Rotor vibration has to be kept out of a drone's arm by soft mounts between the motor's plate and four posts, which makes 160,000 mounts a year. Each post has a shoulder 6.9 mm in diameter, level with the 2 mm wall that it stands in, and on it a spigot 4 mm high that tapers from 5.06 to 4.97 mm in diameter, closed by a screw head 8 mm across; the plate is 2 mm thick, has 6.8 mm holes, and must float 1 mm above the shoulder. Per mount the motor pulls up with 6.3 N and sideways with 6.4 N at -10 to +40 °C, and the motor's foot stands 5.75 mm from the post's axis.

The plate must touch neither post nor screw, so rubber has to lie below it, above it and inside its hole. One grommet does all three: a 9 mm body with a 2 mm groove whose neck fills the 6.8 mm hole.

Silicone stays soft over the whole temperature range, and it stretches enough to be stripped from the mould and buttoned through the plate. The lips stand out 1.1 mm past the hole, enough to hold the plate, and the body still clears the motor's foot by 1.25 mm.

The lower lip is 1 mm thick and sets the float. Under the plate it rests mostly on the wall beside the shoulder, on some 5 mm², enough for the 0.5 N that motor and rotor weigh per mount. The upper one is 1.3 mm, so the screw head squeezes the two lips by 0.3 mm together before it meets the spigot, and the plate cannot rattle. As the lower lip gives way too, the plate at rest settles 0.1 to 0.2 mm below the 1 mm, still clear of the post, and lift raises it again. Lift presses the upper lip under the head with 6.3 N / 14 mm² = 0.45 MPa. The bore, 5.04 mm, grips the spigot lightly at its foot only; at the top it has 0.07 mm of play, which does no harm, as the screw head holds the grommet down. A chamfer on the top edge eases the lip through the hole.

The part in build123d (millimetres):

```python
"""Motor damper."""

from build123d import *

POD_HI = 2
SPIGOT_D = 5.1
SPIGOT_TOP = 6
PLATE_Z = 3
PLATE_T = 2
DAMPER_NECK = 6.8
DAMPER_D = 9
DAMPER_SQUEEZE = 0.3
LOW = (Align.CENTER, Align.CENTER, Align.MIN)

with BuildPart() as damper:
    Cylinder(DAMPER_D / 2, SPIGOT_TOP - POD_HI + DAMPER_SQUEEZE, align=LOW)
    chamfer(damper.edges().filter_by(GeomType.CIRCLE).sort_by(Axis.Z)[-1], 0.5)
    with Locations((0, 0, PLATE_Z - POD_HI)):
        Cylinder(DAMPER_D, PLATE_T, align=LOW, mode=Mode.SUBTRACT)
        Cylinder(DAMPER_NECK / 2, PLATE_T, align=LOW)
    Hole(SPIGOT_D / 2 - 0.03)

result = damper.part
```
